Design the left fixed panel of a drone's sloping tail, about 4 dm² with its rudder. Measure from the rear end of the tube that carries it, on the tube's axis.

- **Tube:** 20 mm across, from the front, glued. A servo lead comes out of it.
- **Top piece:** it joins 315 mm out along the panel. The symmetrical section there is 108 mm long and 11% thick, with its nose 10 mm aft. A 10 mm spigot enters, 1.1 mm inside the outline; it ends 45.1 mm ahead of the trailing edge, and leans 2 mm forward over its length.
- **Rudder:** 40 mm deep, along the trailing edge. Its horn is 125 mm out; it reaches 98 mm inward and 178 mm outward from there. Hinge shanks, 3 x 14 mm, are at 75 inward, 40 and 155 outward.
- **Servo:** 30 x 10 x 28.5 mm, shaft 48 mm ahead of the hinge line, lugs 38 mm apart, at 37 and 75 mm ahead of that line and 14 mm inward of the horn. It is reached from below under a flush cover, 51 x 43 mm, which starts 30.5 mm ahead of the line and reaches 36.5 mm inward of the horn.

Air brings about 10 N in cruise. Every gram back here counts. 100 a year.

A hollow aerofoil with a servo bay, hinge sockets and a tube socket would be several glued pieces in most processes. Sintered in PA12 it is one, and paint closes the surface.

The chord grows from 108 mm at the top to 156 mm at the tube. The skin is only 1 mm thick to save mass. Three 1.2 mm ribs support it; they are open in the middle, so powder can be shaken out through the open top.

At the root a round shoe, 23 mm across, holds 81 mm of the tube in a 20.4 mm bore. Ten newtons at mid-panel twist this joint by about 1.6 N m, which a bond of 5,100 mm² carries at 0.03 MPa. An 8 mm hole lets the servo's lead out of the shoe.

A wall about 2 mm thick closes the panel ahead of the rudder. Ahead of it, inside the panel, 6 mm bosses guide the hinge shanks. Two more bosses take the servo's tapping screws, which hold the cover as well.

The model, in build123d:

```python
"""Left tail panel. The tube's axis is the x axis, and its rear end is at x = -900; x points forward, and z out of the panel's upper face.
The panel is built toward +y and mirrored at the end, so that the finished one runs out toward -y."""

import math
from functools import cache
from build123d import *

CUT = Mode.SUBTRACT
SIDES = (1, -1)  # upper, lower face
GLUE, FIT = 0.1, 0.4  # bond line; play across a sintered or laser-cut socket
BUTT = GLUE / 2  # added to each face of the section
TAPPING_L = 8  # length of the servo's 2.2 tapping screws
COVE = 3
HINGE_HOLE = 3.3
HINGE_SHANK = 14
LINK = 48
SERVO_X = (LINK - 7, LINK + 23)
LUG_T = 1.6
SERVO_LUGS = [(SERVO_X[0] - 4, -14), (SERVO_X[1] + 4, -14)]
BAY_X, BAY_Y, COVER_SEAT = (30, 82), (-37, 7), -2.6
TAIL_ANGLE, TAIL_RISE, TAIL_BEND = 36, 216, 160
TAIL_ROOT, TAIL_TOP = (-822, -978), (-925, -1025)  # leading and trailing edge
TAIL_FOIL = (0.11, 0, 0.5)
TAIL_WALL = 1
TAIL_SLANT = TAIL_RISE / math.sin(math.radians(TAIL_ANGLE))
TAIL_ROUND = TAIL_BEND * math.tan(math.radians(TAIL_ANGLE / 2))
PANEL = TAIL_SLANT - TAIL_ROUND
RUDDER_CHORD, RUDDER_HORN_Y, RUDDER_SPAN, RUDDER_HINGES = 40, 125, (-98, 178), (-75, 40, 155)
SHOE_X, SHOE_D, SHOE_LEAD_X = (-819, -985), 23, -910
STUB_D = 20
STUB_BORE = 18
STUB_END = -900
TRIM_R = 4.5  # corners of the servo bay


def rod(d, start, end, mode=Mode.ADD):
    way = Vector(end) - Vector(start)
    add(Solid.make_cylinder(d / 2, way.length, Plane(start, z_dir=way)), mode=mode)


def post(d, z0, z1, mode=Mode.ADD):
    rod(d, (0, 0, z0), (0, 0, z1), mode)


def block(xs, ys, zs, mode=Mode.ADD):
    add(Solid.make_box(*(abs(b - a) for a, b in (xs, ys, zs)), Plane((min(xs), min(ys), min(zs)))), mode=mode)


def about(middle, size):
    return middle - size / 2, middle + size / 2


def steps(start, end, count):
    return [start + (end - start) * k / count for k in range(count + 1)]


def curve(points, tangents=None):
    return Edge.make_spline([Vector(p) for p in points], tangents, parameters=list(range(len(points))), scale=False)


def closed(first, second=None):
    """A curve closed by a line, or two curves that run the same way, joined at both ends."""
    if second is None:
        return Wire([first, Edge.make_line(first @ 1, first @ 0)])
    return Wire([first, Edge.make_line(first @ 1, second @ 1), second, Edge.make_line(second @ 0, first @ 0)])


def foil_z(le, te, x, side, foil):
    """The upper (1) or lower (-1) face of a NACA four-digit section with a blunt trailing edge."""
    (thickness, camber, edge), chord = foil, le - te
    s = (le - x) / chord
    half = 5 * thickness * chord * (0.2969 * s ** 0.5 - 0.126 * s - 0.3516 * s ** 2 + 0.2843 * s ** 3 - 0.1036 * s ** 4)
    mean = camber * chord * (s * (0.8 - s) / 0.16 if s < 0.4 else (0.2 + 0.8 * s - s * s) / 0.36)
    return mean + side * (half + edge * s + BUTT)


def foil_face(le, te, side, foil, inset=0, stop=None):
    """Points of one face, from the nose back to stop."""
    points = [Vector(le - inset, 0, side * BUTT)]
    for angle in steps(0, math.pi / 2, 14)[1:]:
        x = le - (le - (te if stop is None else stop)) * (1 - math.cos(angle))
        z = foil_z(le, te, x, side, foil)
        slope = (foil_z(le, te, x + 0.01, side, foil) - z) / 0.01 if len(points) < 14 else 0
        points.append(Vector(x, 0, z) - Vector(-slope, 0, 1).normalized() * side * inset)
    return points


def foil_curve(le, te, foil, inset=0, stop=None):
    upper, lower = (foil_face(le, te, side, foil, inset, stop)[1:] for side in SIDES)
    return curve([*upper[::-1], (le - inset, 0, 0), *lower])


def foil_wire(le, te, foil, inset=0, stop=None):
    return closed(foil_curve(le, te, foil, inset, stop))


def bay_outline(grow=0):
    with BuildSketch() as bay:
        with Locations((sum(BAY_X) / 2, sum(BAY_Y) / 2)):
            RectangleRounded(BAY_X[1] - BAY_X[0] + 2 * grow, BAY_Y[1] - BAY_Y[0] + 2 * grow, TRIM_R + grow)
    return bay.sketch


def servo_bosses(top, mode=Mode.ADD):
    with Locations(*SERVO_LUGS):
        post(6.5, LUG_T / 2, top, mode)


def servo_pilots():
    with Locations(*SERVO_LUGS):
        post(1.7, 0, COVER_SEAT + TAPPING_L + 0.5, CUT)


def tail_edges(y):
    return tuple(a + (b - a) * y / TAIL_SLANT for a, b in zip(TAIL_ROOT, TAIL_TOP))


def tail_wire(y, inset=0, behind=None):
    """The section y up the slant; an inner one ends so far ahead of the trailing edge."""
    le, te = tail_edges(y)
    return foil_wire(le, te, TAIL_FOIL, inset, te + behind if behind else None)


def tail_body(start, end, inset=0, behind=None):
    return Solid.make_loft([Pos(0, y, 0) * tail_wire(y, inset, behind) for y in (start, end)], ruled=True)


def rudder_place(hand=1):
    sweep = math.degrees(math.atan2(TAIL_ROOT[1] - TAIL_TOP[1], TAIL_SLANT))
    return Pos(tail_edges(RUDDER_HORN_Y)[1] + RUDDER_CHORD, hand * RUDDER_HORN_Y, 0) * Rot(0, 0, hand * sweep)


TAIL_ROOM = RUDDER_CHORD + COVE + 2


@cache
def make_tail_panel():
    with BuildPart() as room:
        add(tail_body(SHOE_D / 2 + 1, PANEL + 1, TAIL_WALL, TAIL_ROOM))
        with Locations(rudder_place()):
            servo_bosses(12, CUT)
            for y in RUDDER_HINGES:
                rod(6, (0, y, 0), (HINGE_SHANK + 2, y, 0), CUT)
            for y in (-52, 20, 100):  # ribs, open in the middle
                block((0, 42), about(y, 1.2), (-12, 12), CUT)
                block((72, 140), about(y, 1.2), (-12, 12), CUT)
    with BuildPart() as panel:
        with BuildSketch():
            with BuildLine():
                Polyline((SHOE_X[1], 0), (SHOE_X[0], 0), (SHOE_X[0], SHOE_D / 2 - 0.5), (SHOE_X[0] - 15, SHOE_D / 2), (SHOE_X[1] + 6, SHOE_D / 2))
                Spline((SHOE_X[1] + 6, SHOE_D / 2), (SHOE_X[1], 0), tangents=((-1, 0), (0, -1)))
            make_face()
        revolve(axis=Axis.X)
        add(tail_body(0, PANEL - GLUE))
        add(room.part, mode=CUT)
        rod(STUB_D + FIT, (SHOE_X[0], 0, 0), (STUB_END - GLUE, 0, 0), CUT)
        rod(STUB_BORE + 1, (STUB_END, 0, 0), (SHOE_X[1] + 9, 0, 0), CUT)
        rod(8, (SHOE_LEAD_X, 0, 0), (SHOE_LEAD_X, SHOE_D, 0), CUT)
        with Locations(rudder_place()):
            block((-80, COVE), (RUDDER_SPAN[0] - 1, RUDDER_SPAN[1] + 1), (-12, 12), CUT)
            for y in RUDDER_HINGES:
                rod(HINGE_HOLE, (0, y, 0), (HINGE_SHANK + 3, y, 0), CUT)
            add(Solid.extrude(bay_outline().face(), (0, 0, -12)), mode=CUT)
            servo_pilots()
    return panel.part


part = make_tail_panel()

with BuildPart() as mirrored:
    add(part)
    mirror(about=Plane.XZ, mode=Mode.REPLACE)

result = mirrored.part
```
